Close the outer end of a pedal's bearing bore against dust and spray. The closure goes on by hand without tools, and a mechanic takes it off for greasing and refits it.

Depths from the body's end face, in mm:
- Bore: 20.3, with a 0.3 chamfer at its mouth.
- Groove in the bore: 21.5 diameter, from 10 to 12 deep.
- Inside: the spindle's tip is at 6.5. A nut, 12.7 over its corners, starts at 7.3, and a 15 wide hexagon at 14.8. These stay still while the closure turns with the body, so do not touch them.
- Beside the bore a notch, 5 wide and 1.2 deep, admits a 0.8 × 4 screwdriver.

Anything on the end face may be up to 24 across. It sees rain, salt and knocks from kerbs. Full watertightness is not needed. 300,000 a year.

Polypropylene bends often without cracking, which suits a snap that is opened at service, and one injection moulding does the whole job.

A 22 mm flange, 1.3 mm thick, closes on the end face and covers the chamfer. The skirt's root is 20.25 mm, only 0.025 mm a side inside the bore, so grease can fill the gap.

From 3 mm inward, six slits of 1.5 mm divide the 1 mm skirt into fingers 9.5 mm long. Their bead is 20.9 mm across, 0.3 mm a side more than the bore.

The bead's back slopes at 40° and is placed so that the fingers stay bent by half of that, 0.15 mm. That draws the flange home, and lets the bead slide out when the flange is prised. A square ledge would hold harder but would not let go.

The skirt stops at 12.5 mm, short of the hexagon, and its inside clears the nut by more than 2 mm. The snap force needs checking on first mouldings.

The model, in OpenSCAD:

```openscad
// Dust cap. The sloped back of the fingers' bead rides on the groove's edge: it draws the flange home, and lets go when the cap is prised.

$fn = 96;

RIM_R = 0.5;
ENTRY_D = 20.3;
GROOVE_LIP = 10;
CAP_D = 22;
CAP_T = 1.3;
SKIRT_D = 20.25;
SKIRT_H = 12.5;
SKIRT_T = 1;
SKIRT_DRAFT = 0.5;
FINGERS = 6;
SLIT_W = 1.5;
SLIT_Z = 3;
BEAD_D = 20.9;
BEAD_LAND = 0.3;
BEAD_BACK = 40;
MOULD_DRAFT = 1;
PRELOAD = 0.15;                                 // snaps are drawn unbent, this far into what they press on

function back(radius) = [radius, GROOVE_LIP + (radius - ENTRY_D / 2 - PRELOAD) / tan(BEAD_BACK)];

function arc(centre, radius, start, end, steps = $fn / 4) =
    [for (i = [0 : steps])
        let (angle = start + (end - start) * i / steps)
        centre + radius * [cos(angle), sin(angle)]];

// The dust cap before its skirt is slit. The origin lies in the face that bears on the body, and the root of the skirt plugs the bore.
module cap_shell() {
    r = SKIRT_D / 2;
    bead = BEAD_D / 2;
    lean = SKIRT_H * tan(SKIRT_DRAFT);
    root_x = r - SKIRT_T - lean + RIM_R * (tan(SKIRT_DRAFT) - 1 / cos(SKIRT_DRAFT));

    rotate_extrude()
        polygon(concat(
            [[0, -CAP_T]],
            arc([CAP_D / 2 - RIM_R, RIM_R - CAP_T], RIM_R, -90, 0),
            [[CAP_D / 2, 0], [r, 0], back(r - lean), back(bead), back(bead) + [0, BEAD_LAND],
             [r - 0.3, SKIRT_H], [r - SKIRT_T, SKIRT_H]],
            arc([root_x, RIM_R], RIM_R, -SKIRT_DRAFT, -90),
            [[0, 0]]
        ));
}

module slits() {
    length = 4 * SKIRT_T;
    spread = 2 * SKIRT_H * tan(MOULD_DRAFT);

    for (i = [0 : FINGERS - 1])
        rotate(i * 360 / FINGERS)
            translate([SKIRT_D / 2, 0, SLIT_Z])
                linear_extrude(height = SKIRT_H, scale = [1 + spread / length, 1 + spread / SLIT_W])
                    square([length, SLIT_W], center = true);
}

difference() {
    cap_shell();
    slits();
}
```
